- The half of a toy robot's leg that faces the other leg. It carries the leg on the hip. Left and right legs are mirror images.
- Datum: leg axis at the floor; x from the leg's seam toward the other leg, y fore and aft, z up.
- Hip spigot: 17.6 (y) x 6.8 mm, centred at z = 107.9, tip at x = 2.3. Two 2.2 mm screws enter it from the seam side at y = ±6.1. A 5.8 x 4.5 mm plug passes its middle.
- Outer half: 5.5 mm bosses for 2.6 mm screws at y = 0. Tips at x = 1.2 for z = 50 and 64, and at x = 0 for z = 93.
- An ankle tongue, 2.4 mm thick, is clamped in the seam.
- Bonded panels: inner radius 19.9 mm at z = 54 and 17.1 mm at z = 70. Their 2.6 mm pegs point along x at (y, z) = (0, 75), (0, 82) and (±10, 56).
- The hip bay clears a 15.4 mm radius and, round the spigot, y = ±12.5 from z = 102.1 to 113.7, out to the hip frame at x = 15.3.
- Load: 0.8 N m at the hip.
- 200,000 a year.

The hip moment decides the shape. A sleeve 12.5 mm deep takes the spigot, so 0.8 N m becomes a couple of about 800 / 8.3 = 96 N on its walls, under 2 MPa. The two screws only pull the spigot against a 1.8 mm seat. A window of 6.4 x 4.8 mm in that seat passes the plug, and a web under the sleeve carries its load down to the thigh screw's tube.

Everything is symmetric fore and aft, so one mould serves both legs: the piece is just turned half round.

It is injection moulded in ABS, which bonds to the panels with solvent. Walls are 1.7 mm. Sleeve, screw wells and peg holes all run along x, the mould's draw. The screw heads lie in deep wells on this inner side, out of sight, and webs brace the two ankle wells. The thigh has a 14.5 mm radius, 0.9 mm clear of the hip bay. The sleeve's mouth stands out to x = 14.8, 0.5 mm clear of the hip frame. Two grooves, 0.3 mm deep, run round the thigh.

CAD program (build123d, mm):

```python
"""Inner leg half."""

import functools
import math
from collections import namedtuple
from build123d import *

def polar(r, degrees, about=(0, 0)):
    return about[0] + r * math.cos(math.radians(degrees)), about[1] + r * math.sin(math.radians(degrees))


def span(middle, size):
    return middle - size / 2, middle + size / 2


def oblong(us, vs, r=0.0):
    return [(us[0], vs[0], r), (us[1], vs[0], r), (us[1], vs[1], r), (us[0], vs[1], r)]


DRAFT, BOSS_DRAFT = 0.6, 1  # ribs and pockets; round bosses
Screw = namedtuple("Screw", "d length pilot clear boss well")
SHELL_SCREW = Screw(2.6, 8, 2.05, 2.9, 5.5, 5.8)  # thread-forming
SMALL_SCREW = Screw(2.2, 6.5, 1.75, 2.5, 4.6, 5.0)
SEAT = 1.8  # plastic under a screw's head
PLUG_WAY = (6.4, 4.8)
LEG_X = 32.3
BOOT_TOP = 43
TONGUE = 2.4
LEG_WALL, PANEL = 1.7, 1.6
SHIN = [(20.4, BOOT_TOP + 0.2), (21.4, 48), (21.5, 54), (20.4, 61), (18.7, 70), (17.4, 80), (16.6, 95)]  # radius, z
THIGH_R = 14.5
THIGH_TOP = 118
ANKLE_SCREWS, THIGH_SCREW = [(0, 50), (0, 64)], (0, 93)  # y, z
LEG_SCREWS = [(at, TONGUE / 2, 0) for at in ANKLE_SCREWS] + [(THIGH_SCREW, 0, 1)]  # place, joint face, socket
SHIN_PEGS, CALF_PEGS, PEG = [(0, 75), (0, 82)], [(-10, 56), (10, 56)], 2.6
HIP_Z = 107.9
HIP_SPIGOT, HIP_SLEEVE_X = (17.6, 6.8), (17.5, 30)  # the spigot's tip: wide, high; the mouth and the seat of its sleeve in the thigh, from the robot's middle, which lies LEG_X from the leg's axis
HIP_SLIDE_SCREWS = [(-6.1, HIP_Z), (6.1, HIP_Z)]


def point(axis, uv, along):
    u, v = uv
    return Vector({"x": (along, u, v), "y": (u, along, v), "z": (u, v, along)}[axis])


def level(axis, along):
    return {"x": Plane.YZ.offset(along), "y": Plane.XZ.offset(-along), "z": Plane.XY.offset(along)}[axis]


def outline(corners, grow=0.0):
    """A closed line through corners (u, v) or (u, v, radius), offset outward by grow."""
    if sum(a[0] * b[1] - a[1] * b[0] for a, b in zip(corners, [*corners[1:], corners[0]])) < 0:
        corners = corners[::-1]
    spots, bends, edges = [Vector(c[0], c[1]) for c in corners], [], []
    for k, corner in enumerate(corners):
        u, v = (spots[k] - spots[k - 1]).normalized(), (spots[(k + 1) % len(spots)] - spots[k]).normalized()
        turn = math.atan2(u.cross(v).Z, u.dot(v))
        tip = spots[k] + Vector(u.Y + v.Y, -u.X - v.X) * (grow / (1 + u.dot(v)))
        r = max(corner[2] + (grow if turn > 0 else -grow), 0.2) if len(corner) > 2 and corner[2] else 0
        reach = r * math.tan(abs(turn) / 2)
        bends.append((tip - u * reach, tip + (v - u).normalized() * (r / math.cos(turn / 2) - r), tip + v * reach))
    for bend, following in zip(bends, bends[1:] + bends[:1]):
        if (bend[0] - bend[2]).length > 1e-6:
            edges.append(Edge.make_three_point_arc(*bend))
        edges.append(Edge.make_line(bend[2], following[0]))
    return Wire(edges)


def plate(axis, corners, a, b, grow=0.0, draft=DRAFT):
    first = level(axis, a) * outline(corners, grow)
    if not draft:
        return Solid.extrude(Face(first), point(axis, (0, 0), b - a))
    return Solid.make_loft([first, level(axis, b) * outline(corners, grow + abs(b - a) * math.tan(math.radians(draft)))], ruled=True)


def block(axis, us, vs, a, b, r=0.0, grow=0.0, draft=DRAFT):
    return plate(axis, oblong(us, vs, r), a, b, grow, draft)


def post(axis, uv, a, b, d, draft=BOSS_DRAFT):
    base = Plane(point(axis, uv, a), z_dir=point(axis, (0, 0), b - a))
    if not draft:
        return Solid.make_cylinder(d / 2, abs(b - a), base)
    return Solid.make_cone(d / 2, d / 2 + abs(b - a) * math.tan(math.radians(draft)), abs(b - a), base)


def rod(axis, uv, a, b, d):
    return post(axis, uv, a, b, d, draft=0)


def turned(axis, profile, uv=(0, 0)):
    """A round body from its profile of (radius, place along the axis[, corner radius])."""
    frame = Plane(point(axis, uv, 0), x_dir=point(axis, (1, 0), 0), z_dir=point(axis, (1, 0), 0).cross(point(axis, (0, 0), 1)))
    return Solid.revolve(Face(frame * outline(profile)), 360, Axis(frame.origin, frame.y_dir))


def pilot(axis, uv, mouth, end, screw):
    """The drafted hole that a screw cuts its thread in; it goes on beyond the screw, to core the boss."""
    way, r = math.copysign(1, end - mouth), screw.pilot / 2 + 0.03
    return turned(axis, [(0, mouth), (screw.d / 2 + 0.05, mouth), (r, mouth + 0.35 * way), (r - abs(end - mouth) * math.tan(math.radians(DRAFT)), end), (0, end)], uv)


def well_wall(axis, uv, joint, outside, screw, socket=1.0):
    """The tube round a screw well, from the joint face out to the shell."""
    return post(axis, uv, joint - math.copysign(socket, outside - joint), outside, screw.well + 2.4)


def well(axis, uv, joint, outside, screw, socket=1.0):
    """The room for a screw's head and shank, and the socket that centres the boss it goes into."""
    way, r = math.copysign(1, outside - joint), screw.well / 2
    cup = [(0, joint - way * socket), (screw.boss / 2 + 0.2, joint - way * socket), (screw.boss / 2 + 0.1, joint)] if socket else [(0, joint)]
    return turned(axis, [*cup, (screw.clear / 2, joint), (screw.clear / 2, joint + way * SEAT), (r, joint + way * SEAT), (r + 0.0175 * abs(outside - joint), outside), (0, outside)], uv)


def half_round(edges):
    """Half a turn about z of a closed profile in the y-z plane."""
    return Solid.revolve(Face(Plane.YZ * Wire(edges)), -180, Axis.Z)


@functools.cache
def leg_skin(wall=0.0):
    """Thigh, and the core under the panels."""
    r, dome = THIGH_R - wall, THIGH_TOP - THIGH_R
    core = [(u - PANEL - 0.1 - wall, z) for u, z in SHIN[:5]] + [(r + 0.6, 80), (r, 88)]
    foot = (0, SHIN[0][1] + (1.5 if wall <= 0 else -2))
    core[0] = (core[0][0] - 0.3 * (wall > 0), core[0][1] - (wall > 0))
    rings = [(r, 96.6), (r - 0.3, 97), (r, 97.4), (r, 99.6), (r - 0.3, 100), (r, 100.4)] if wall == 0 else []
    straight = [core[-1], *rings, (r, dome)]
    return half_round([Edge.make_line(foot, core[0]), Edge.make_spline(core), *(Edge.make_line(a, b) for a, b in zip(straight, straight[1:])),
                       Edge.make_three_point_arc((r, dome), polar(r, 45, (0, dome)), (0, dome + r)), Edge.make_line((0, dome + r), foot)])


def peg_seat(at):
    """About how far from the seam the leg's core lies at a peg."""
    r = next(a[0] + (b[0] - a[0]) * (at[1] - a[1]) / (b[1] - a[1]) for a, b in zip(SHIN, SHIN[1:]) if at[1] <= b[1]) - PANEL
    return math.sqrt(r * r - at[0] ** 2)


inner = True

spigot, (mouth, seat) = oblong(span(0, HIP_SPIGOT[0]), span(HIP_Z, HIP_SPIGOT[1]), 1), (LEG_X - x for x in HIP_SLEEVE_X)
fan = plate("z", [(TONGUE / 2 + 0.3, -6), (24, -24), (24, 24), (TONGUE / 2 + 0.3, 6)], 40, 80, draft=0)
with BuildPart() as room:
    add(leg_skin(LEG_WALL))
    add([post("x", at, peg_seat(at) - 5, 25, PEG + 2.2) for at in SHIN_PEGS + CALF_PEGS], mode=Mode.SUBTRACT)
    add([block("x", span(0, 50), span(z, 1.5), 0, 25) & fan for _, z in ANKLE_SCREWS], mode=Mode.SUBTRACT)  # webs on the ankle's bosses
    if inner:
        add([plate("x", spigot, seat - SEAT, 25, LEG_WALL), block("x", span(0, 1.2), (THIGH_SCREW[1], HIP_Z), seat, 25)], mode=Mode.SUBTRACT)  # the hip's sleeve, and a web under it
        add([well_wall("x", at, joint, 25, SHELL_SCREW, 0) for at, joint, _ in LEG_SCREWS], mode=Mode.SUBTRACT)
    else:
        add([post("x", at, joint, 25, SHELL_SCREW.boss + (0 if socket else 1.2)) for at, joint, socket in LEG_SCREWS], mode=Mode.SUBTRACT)
with BuildPart() as half:
    add(leg_skin())
    if inner:
        add(plate("x", spigot, mouth, 0, LEG_WALL))
    add(room.part, mode=Mode.SUBTRACT)
    for at in SHIN_PEGS + CALF_PEGS:
        add([rod("x", at, 5, 25, PEG + 0.08), post("x", at, peg_seat(at) - 2.3, 25, PEG + 0.08, 2)], mode=Mode.SUBTRACT)
    if inner:
        add(rod("x", THIGH_SCREW, 0, -1, SHELL_SCREW.well + 2.4))
        add([well("x", at, joint, 25, SHELL_SCREW, socket) for at, joint, socket in LEG_SCREWS], mode=Mode.SUBTRACT)
        add([plate("x", spigot, seat, 25, 0.06), block("x", span(0, PLUG_WAY[0]), span(HIP_Z, PLUG_WAY[1]), seat - SEAT, seat, 0.6)], mode=Mode.SUBTRACT)
        add([rod("x", at, seat - SEAT, seat, SMALL_SCREW.clear) for at in HIP_SLIDE_SCREWS], mode=Mode.SUBTRACT)
    else:
        add([rod("x", at, -TONGUE / 2, TONGUE / 2, SHELL_SCREW.boss) for at in ANKLE_SCREWS])
        add([pilot("x", at, -joint, 12 if socket else 16, SHELL_SCREW) for at, joint, socket in LEG_SCREWS], mode=Mode.SUBTRACT)

result = half.part
```
